Between samples, the outside of a 1.6 mm blood needle must be washed as it slides vertically through this part. Two M3 screws, 16 mm apart in a horizontal row, hold the part to a plate, and the needle's axis lies midway between them, 8 mm in front of the plate. A lip seal, 6 mm across and 2 mm high, wipes the needle at the top; a separate plate closes over it with two M3 screws, 8 mm either side of the needle. Diluent at 1.6 ml/s and vacuum come by M5 barbs with 4 mm studs and 7 mm hexagons. A tube cap stands 13 mm below the screw row. Machines use 2,000 a year.

Blood, salt and cleaner meet here, so I mill it from 316 stainless, as a block 24 x 16 x 20 mm. Its underside stays 3 mm above the tube cap.

The needle runs in a 2 mm bore. The 0.2 mm gap round it has an area of 1.13 mm², so 1.6 ml/s flows along the needle at 1.4 m/s and scrubs it. Diluent enters above and vacuum takes it off below, so the flow runs toward the point and drops are caught before they fall.

Both ports are on the front face, 9 mm apart, which just lets two 7 mm hexagons stand side by side. Their threads stop 1 mm short of the bore, and 1.5 mm drillings go on.

The seal's recess is 5.8 mm across and 1.8 mm deep. It is 0.2 mm too small both ways, so the closing plate squeezes the seal tight.

The model, in OpenSCAD:

```openscad
// Rinse block.

$fn = 96;

M3 = 3;
M5 = 5;
NEEDLE_D = 1.6;
WASH_SIZE = [24, 16, 20];
WASH_HOLES = 8;

WASH_PORTS = [[0, -5.5], [0, 3.5]];  // suction and diluent
WIPER = [6, 2];  // the seal's diameter and height
WIPER_SQUEEZE = 0.2;
WIPER_SCREWS = [[-WASH_HOLES, 0], [WASH_HOLES, 0]];

deep = WASH_SIZE[1];
high = WASH_SIZE[2];
eps = 0.01;

// A hole down from z = 0, open at the top.
module hole(d, depth) {
    translate([0, 0, -depth])
        cylinder(d = d, h = depth + eps);
}

// The needle's axis is z; the block is screwed on by its -y face.
module needle_block() {
    difference() {
        cube(WASH_SIZE, center = true);
        for (x = [-WASH_HOLES, WASH_HOLES])
            translate([x, -deep / 2, 0])
                rotate([90, 0, 0])
                    hole(M3, deep + eps);
    }
}

module rinse_block() {
    difference() {
        needle_block();

        translate([0, 0, high / 2]) {
            hole(NEEDLE_D + 0.4, high + eps);
            hole(WIPER[0] - WIPER_SQUEEZE, WIPER[1] - WIPER_SQUEEZE);
            for (p = WIPER_SCREWS)
                translate(p)
                    hole(M3, 6);
        }

        // diluent in above, suction below
        for (p = WASH_PORTS)
            translate([p[0], deep / 2, p[1]])
                rotate([-90, 0, 0]) {
                    hole(M5, 6);
                    hole(1.5, deep / 2);
                }
    }
}

rinse_block();
```
